- Drives a bronze wheel in a camera head, and must hold the camera when the motor is off. Friction in grease is about 0.08.
- Wheel: 60 teeth, module 0.7, 20° pressure angle, centre distance 26 mm, tip radius 21.7 in its middle. One turn of the worm moves one tooth.
- Distances are from the worm's middle. Two angular contact bearings, bore 5, 5 wide, have their outer faces at ±20.5. Their end play must be adjustable.
- The worm is put in through a 13 mm hole. A floor lies 6 mm under its axis.
- Pulley: from 20.5 to 30 at one end. Its 5 mm bore is round up to 21.2, then D-shaped, 4.5 over the flat.
- Thin M5 nuts close both ends.
- Load: 8.1 N m held at the wheel; 0.4 N m driving torque.
- 3,000 a year.

Holding without power decides this piece. The wheel's pitch radius is 60 × 0.7 / 2 = 21 mm, which leaves a 10 mm pitch diameter for the worm. A single start then climbs at atan(0.7/10) = 4.0°. It locks above a friction of 0.07 × cos 20° = 0.066, under the 0.08 expected.

The thread is 11.4 mm across, so it passes the 13 mm hole and clears the floor by 0.3 mm. It is 17 mm long; the wheel's middle tips reach into it over 15.3 mm.

C45 is turned, its thread hardened and polished against the bronze, and its 5 mm journals ground. The driving torque gives 16 MPa there.

One bearing sits against a shoulder at 15.5. At the other end the shoulder stands back to 15.2. That bearing never touches it, and its nut can take up the end play.

The part in FreeCAD (millimetres):

```python
"""Worm."""

import math
import FreeCAD as App
import Part
from FreeCAD import Vector

MODULE = 0.7
PRESSURE_ANGLE = 20
WORM_D, WORM_THREAD, WORM_SHANK_D, WORM_END_D = 10, 17, 8, 5
LEAD = math.pi * MODULE
WORM_BEARING = (5, 8.5, 16, 5)
CHEEK_OUT = 20.5
WORM_TAIL, WORM_NOSE, WORM_RELIEF, WORM_FLAT = -23.8, 33.3, (3.8, 1.5), 4.5
WORM_SET = 0.3  # the tail's shoulder stands back by this, so that its nut takes up the end play
WORM_PULLEY_L = 9.5


def tan(degrees):
    return math.tan(math.radians(degrees))


def outline(corners):
    """A closed wire through corners (radius, z) in the XZ plane."""
    points = [Vector(r, 0, z) for r, z in corners]
    return Part.makePolygon(points + points[:1])


def slab(x0, x1, y0, y1, z0, z1):
    return Part.makeBox(x1 - x0, y1 - y0, z1 - z0, Vector(x0, y0, z0))


def turned(corners):
    """The half section (radius, z), revolved about z."""
    return Part.Face(outline(corners)).revolve(Vector(0, 0, 0), Vector(0, 0, 1), 360)


WORM_SHOULDER = CHEEK_OUT - WORM_BEARING[3]
WORM_NUT_Z = CHEEK_OUT + WORM_PULLEY_L
WORM_TIP, WORM_ROOT = WORM_D / 2 + MODULE, WORM_D / 2 - 1.25 * MODULE
GROOVE_FLOOR = LEAD / 2 - 2.5 * MODULE * tan(PRESSURE_ANGLE)


def worm_end(shoulder, nut, end):
    """Half of the worm's blank from the middle outward: thread, shank, journal, relief and M5 end."""
    r, (neck, wide) = WORM_END_D / 2, WORM_RELIEF
    return [
        (WORM_TIP, WORM_THREAD / 2),
        (WORM_SHANK_D / 2, WORM_THREAD / 2),
        (WORM_SHANK_D / 2, shoulder),
        (r, shoulder),
        (r, nut - wide),
        (neck / 2, nut - wide),
        (neck / 2, nut),
        (r, nut),
        (r, end - 0.5),
        (r - 0.5, end),
    ]


start = -LEAD / 4 - 5 * LEAD
mouth = GROOVE_FLOOR / 2 + (WORM_TIP + 0.2 - WORM_ROOT) * tan(PRESSURE_ANGLE)
section = outline([
    (WORM_ROOT, -GROOVE_FLOOR / 2),
    (WORM_TIP + 0.2, -mouth),
    (WORM_TIP + 0.2, mouth),
    (WORM_ROOT, GROOVE_FLOOR / 2),
])
helix = Part.Wire(Part.makeHelix(LEAD, LEAD, WORM_D / 2))
groove = helix.makePipeShell([section], True, True)

# single start, right-handed
tail = [(r, -z) for r, z in worm_end(WORM_SHOULDER - WORM_SET, CHEEK_OUT, -WORM_TAIL)]
worm = turned([(0, WORM_TAIL), *tail[::-1], *worm_end(WORM_SHOULDER, WORM_NUT_Z, WORM_NOSE), (0, WORM_NOSE)])
for k in range(10):
    worm = worm.cut(groove.translated(Vector(0, 0, start + k * LEAD)))
worm = worm.cut(slab(-3, 3, WORM_FLAT - WORM_END_D / 2, 3, CHEEK_OUT + 0.5, WORM_NOSE))  # flat for the pulley

result = worm
Part.show(result)
```
